A hydraulic barrel in a prosthetic knee needs a carrier for its identification label, about 11 x 12.5 mm, on one flank. The flank is flat up to 4 mm behind the barrel's axis, then curves away with a 12 mm radius. A rear cover begins 10 mm behind the axis, the barrel's top edge is the upper limit, and a frame cheek passes 5 mm outside the flank while the barrel rocks. The edge of the shin cover's rear opening passes closer, 4 mm outside the flank. The barrel carries pressure, so its wall must not be drilled. It can reach 105 °C. There is no load beyond handling. We use 3,000 a year.

With no drilling allowed, the plate is glued, so its back must match the barrel closely. It reaches from 8 mm ahead of the axis to 9 mm behind it, past the point where the flank starts to curve, and its back follows that curve. This gives a full glue face and leaves 1 mm to the rear cover.

The main panel is 17 x 20 mm with 4 mm corners, and its top edge stays 1 mm below the barrel's. It stands 2 mm off the flat flank, which leaves 3 mm to the cheek and 2 mm to the edge of the shin cover. A field of 11.5 x 13 mm, sunk by 0.4 mm, frames the label and protects its edges from rubbing. The outer edge has a 0.6 mm chamfer. A round boss with a shallow dimple continues the panel at the bottom.

Moulding forms the curved back and the sunk field without machining, and PBT-GF30 stands the barrel's heat.

The model, in CadQuery:

```python
"""Type plate. It lies on the barrel's lateral flank, with a sunk field for the label and a round boss below."""

import cadquery as cq

BARREL_HALF = 16
BARREL_ROUND = 12
BARREL_TOP = 140
BLOCK_FRONT = -31
TYPE_PLATE, TYPE_FIELD, TYPE_BOSS, TYPE_PLATE_T = (-8, 9, 119, 139), (-4.5, 7, 123, 136), (0, 117), 2


def panel(x0, x1, z0, z1, radius, y0, y1):
    """A panel with rounded corners in (x, z), from y0 to y1."""
    return (
        cq.Workplane("XZ", origin=((x0 + x1) / 2, y1, (z0 + z1) / 2))
        .rect(x1 - x0, z1 - z0)
        .extrude(y1 - y0)
        .edges("|Y")
        .fillet(radius)
    )


def disc(x, z, radius, y0, y1):
    return cq.Workplane("XZ", origin=(x, y1, z)).circle(radius).extrude(y1 - y0)


barrel = (
    cq.Workplane("XY")
    .moveTo((BLOCK_FRONT + BARREL_HALF) / 2, 0)
    .rect(BARREL_HALF - BLOCK_FRONT, 2 * BARREL_HALF)
    .extrude(BARREL_TOP)
    .edges("|Z and >X")
    .fillet(BARREL_ROUND)
)

face = -BARREL_HALF - TYPE_PLATE_T
plate = (
    panel(*TYPE_PLATE, 4, face, -12)
    .union(disc(*TYPE_BOSS, 4, face, -12))
    .faces("<Y")
    .edges()
    .chamfer(0.6)
    .cut(panel(*TYPE_FIELD, 1, face, face + 0.4))
    .cut(disc(*TYPE_BOSS, 1.8, face, face + 1))
    .cut(barrel)
)

result = plate
```
